Inside a covered slide, the moving deck sits well above the guide blocks, and a fixed sheet shield stands partly over each block. The riser joins block and deck past that shield.
- Datum: middle of the block's top; x along the rail, y outward.
- Block: 44 mm wide, 50.5 mm long in steel, with M5 threads 6 mm deep at x ±18, y ±16.
- Deck underside: z 41. Long M5 screws come down through the deck at y −16. A 6 mm dowel at x 0, y −14 locates the deck on two of the risers.
- The shield's upright has its inner face at y −2 and its ledge has its underside at z 11, outward from there. Nothing may touch it.
- Load: up to 2,000 N down, with the carriage moving at up to 200 mm/s.
- Quantity: 1,200 a year.

The shield leaves only the inner half of the block free to go up, so the riser is L-shaped. A 20 mm thick column rises from y −24 to −4, 2 mm clear of the shield's upright. A 9.5 mm foot runs outward under the ledge with 1.5 mm to spare.

The column is 50 mm long, so 2,000 N over 20 x 50 mm is about 2 MPa, and aluminium will do. The outer two screws sit in the foot, with 5 mm counterbores that take their heads flush below the ledge. The inner two holes run the full 41 mm, so one screw clamps deck, riser and block together.

A shoulder, 2 mm thick and reaching 4 mm down, bears on the block's inner side and sets the riser square. I mill it from bar, cutting seat and shoulder in the same set-up so that they agree. The dowel hole in the top is a press fit.

CAD program (FreeCAD, mm):

```python
"""Block riser."""

import math

import FreeCAD as App
import Part
from FreeCAD import Vector

SEAT_Z = 15
RAIL_Y = 97
BLOCK_W = 44
BLOCK_H = 30
BLOCK_HOLES = [(sx * 18, sy * 16) for sx in (-1, 1) for sy in (-1, 1)]
BLOCK_Z = SEAT_Z + BLOCK_H
RISER_L, RISER_FOOT, RISER_Y, RISER_DOWEL_Y = 50, 9.5, 93, 83
DATUM_W, DATUM_H = 2, 4  # the riser's shoulder for its block
ROOF_Z = 86
BLOCK_SCREW_GRIP = (4.5, 44.5)  # outer and inner row
CLEARANCE = {2.5: 2.9, 3: 3.4, 4: 4.5, 5: 5.5, 6: 6.6, 10: 11}
COUNTERBORE = {5: 10, 6: 11, 10: 18}
DRILL_POINT = 140
Z = Vector(0, 0, 1)


class Drilling:
    """One kind of hole. Depths count from the face; core is the drill ahead of a tap or reamer, and mouth the diameter of the lead-in or countersink."""

    def __init__(self, d, depth, core, core_depth, mouth, through, head=0, head_depth=0):
        self.d = d
        self.depth = depth
        self.core = core
        self.core_depth = core_depth
        self.mouth = mouth
        self.through = through
        self.head = head
        self.head_depth = head_depth


class Pattern:
    """Holes of one kind at points on a face that looks along way."""

    def __init__(self, hole, way, points):
        self.hole = hole
        self.way = way
        self.points = points


def reamed(d, depth, through=False):
    return Drilling(d, depth, round(d - 0.2, 1), depth + (0 if through else 0.6), round(d + 0.8, 1), through)


def drilled(d, depth, through=True):
    return Drilling(d, depth, d, depth, d + 0.6, through)


def counterbored(m, depth, head_depth):
    return Drilling(CLEARANCE[m], depth, CLEARANCE[m], depth, COUNTERBORE[m] + 0.6, True, COUNTERBORE[m], head_depth)


def turned(corners):
    """A body of revolution about z through (diameter, z) corners."""
    points = [Vector(d / 2, 0, z) for d, z in dict.fromkeys(corners)]
    face = Part.Face(Part.makePolygon(points + points[:1]))
    return face.revolve(Vector(0, 0, 0), Z, 360)


def drill(piece, patterns):
    """Cuts hole patterns in the piece."""
    tools = []
    for pattern in patterns:
        h = pattern.hole
        top = h.head or h.d
        corners = [(0, 0), (h.mouth, 0), (top, (top - h.mouth) / 2)]
        if h.head:
            corners += [(h.head, -h.head_depth), (h.d, -h.head_depth)]
        corners += [(h.d, -h.depth)]
        if h.through:
            corners += [(0, -h.depth)]
        else:
            tip = h.core / 2 / math.tan(math.radians(DRILL_POINT / 2))
            corners += [(h.core, -h.depth), (h.core, -h.core_depth), (0, -h.core_depth - tip)]
        tool = turned(corners)
        for p in pattern.points:
            placement = App.Placement(Vector(*p), App.Rotation(Z, pattern.way))
            tools.append(tool.transformed(placement.toMatrix()))
    return piece.cut(tools)


DOWEL_D, DOWEL_L, DOWEL_PRESS = 6, 12, 0.015  # ISO 2338; each is pressed into one piece and slides into the other
DOWEL_HOLE = reamed(DOWEL_D - DOWEL_PRESS, DOWEL_L / 2)
RISER_H, RISER_BACK, RISER_FACE = ROOF_Z - BLOCK_Z, -BLOCK_W / 2 - DATUM_W, RISER_Y - RAIL_Y
RISER_OUTLINE = [(RISER_BACK, -DATUM_H), (-BLOCK_W / 2, -DATUM_H), (-BLOCK_W / 2, 0), (BLOCK_W / 2, 0), (BLOCK_W / 2, RISER_FOOT),
                 (RISER_FACE, RISER_FOOT), (RISER_FACE, RISER_H), (RISER_BACK, RISER_H)]
RISER_HOLES = {
    "outer block screws": Pattern(counterbored(5, RISER_FOOT, RISER_FOOT - BLOCK_SCREW_GRIP[0]), Z, [(x, y, RISER_FOOT) for x, y in BLOCK_HOLES if y > 0]),
    "inner block screws": Pattern(drilled(CLEARANCE[5], RISER_H), Z, [(x, y, RISER_H) for x, y in BLOCK_HOLES if y < 0]),
    "dowel": Pattern(DOWEL_HOLE, Z, [(0, RISER_DOWEL_Y - RAIL_Y, RISER_H)]),
}

profile = [Vector(-RISER_L / 2, y, z) for y, z in RISER_OUTLINE]
riser = Part.Face(Part.makePolygon(profile + profile[:1])).extrude(Vector(RISER_L, 0, 0))
riser = drill(riser, RISER_HOLES.values())

result = riser
Part.show(result)
```
